- Seals the air chamber of a valve actuator while its centre rises 38 mm.
- Datum: underside at the centre, valve shut.
- Centre: clamped to 2.5 mm between a 78 mm collar flange with a 44 mm step and a plate above, 312 mm across with a 5 mm edge radius.
- Rim: clamped to 2.5 mm between two case rims 470 mm across, mid-plane at 36 mm, by 24 M10 screws on a 442 mm circle.
- Case bore: 395 mm.
- A preformed cloth layer, 0.5 mm thick, takes the tension. It ends 3 mm short of the rim and the centre hole, and must be held inside the wall.
- Air from below, up to 4.1 bar; outdoor temperatures.
- Quantity: 200 a year.

A flat sheet would have to stretch to follow 38 mm of lift across a gap of 42 mm. This one is moulded to the shut position instead: the rim stands 34.5 mm above the centre, and the slope between them holds the length that the stroke needs. The outer bend has a 22 mm radius, so the wall rolls and doesn't crease.

The material is neoprene, which stands weather and flexing. It is compression moulded in two layers of 1.25 mm, one on each side of the cloth, for an even wall of 3 mm. Squeezed to 2.5 mm, rim and centre seal without separate gaskets. The rubber closes round the cloth's outer and inner edges, so air can't creep in there.

The centre hole is 44 mm and fits the collar's step. The 24 rim holes are 11 mm.

The part in CadQuery (millimetres):

```python
"""Diaphragm. Neoprene, cured onto both sides of the ply."""

import math

import cadquery as cq

CLEAR = {3: 3.4, 4: 4.5, 8: 9, 10: 11, 20: 22}  # clearance holes
RIM_Z = 736
RIM_D = 470
CASE_SCREW_D = 10
CASE_PCD = 442
CASE_SCREWS = 24
CASE_TURN = 5
DIAPHRAGM_T, DIAPHRAGM_Z, FOLD_D, FOLD_R = 3, 700, 364, 22
PLY_T, PLY_MARGIN = 0.5, 3  # the nylon cloth in its middle, and the rubber round the cloth's edges
COLLAR_STEP_D = 44
PLATE_D = 312
PLATE_R = 5

DIAPHRAGM_LINE = [(0, 0), (PLATE_D / 2 + 3, 0, PLATE_R + DIAPHRAGM_T + 3), (FOLD_D / 2, RIM_Z - DIAPHRAGM_T / 2 - DIAPHRAGM_Z, FOLD_R),
                  (RIM_D / 2, RIM_Z - DIAPHRAGM_T / 2 - DIAPHRAGM_Z)]


def sheet_line(height, inner, outer):
    """Points of the line at a height in the wall: its ends, and the start, middle and end of both bends."""
    (x1, z1, r1), (x2, z2, r2) = DIAPHRAGM_LINE[1:3]
    slope = math.atan2(z2 - z1, x2 - x1)
    cx1, cz1 = x1 - r1 * math.tan(slope / 2), z1 + r1
    cx2, cz2 = x2 + r2 * math.tan(slope / 2), z2 - r2
    lower = [(cx1 + (r1 - height) * math.sin(a), cz1 - (r1 - height) * math.cos(a)) for a in (0, slope / 2, slope)]
    upper = [(cx2 - (r2 + height) * math.sin(a), cz2 + (r2 + height) * math.cos(a)) for a in (slope, slope / 2, 0)]
    return [(inner, z1 + height), *lower, *upper, (outer, z2 + height)]


def diaphragm_layer(low, high, margin):
    """A layer between two heights in the diaphragm's wall, which ends margin short of its rim and its centre hole."""
    inner, outer = COLLAR_STEP_D / 2 + margin, RIM_D / 2 - margin
    under = sheet_line(low, inner, outer)
    over = sheet_line(high, inner, outer)[::-1]
    layer = (
        cq.Workplane("XZ")
        .moveTo(*under[0])
        .lineTo(*under[1])
        .threePointArc(under[2], under[3])
        .lineTo(*under[4])
        .threePointArc(under[5], under[6])
        .lineTo(*under[7])
        .lineTo(*over[0])
        .lineTo(*over[1])
        .threePointArc(over[2], over[3])
        .lineTo(*over[4])
        .threePointArc(over[5], over[6])
        .lineTo(*over[7])
        .close()
        .revolve(360, (0, 0), (0, 1))
    )
    holes = (
        cq.Workplane("XY")
        .polarArray(CASE_PCD / 2, CASE_TURN, 360, CASE_SCREWS)
        .circle(CLEAR[CASE_SCREW_D] / 2)
        .extrude(RIM_D / 2, both=True)
    )
    return layer.cut(holes)


def make_diaphragm_ply():
    """Nylon cloth, 90 N/mm each way: it carries the pressure across the fold, 14 N/mm at most at 4.1 bar."""
    return diaphragm_layer((DIAPHRAGM_T - PLY_T) / 2, (DIAPHRAGM_T + PLY_T) / 2, PLY_MARGIN)


result = diaphragm_layer(0, DIAPHRAGM_T, 0).cut(make_diaphragm_ply())
```
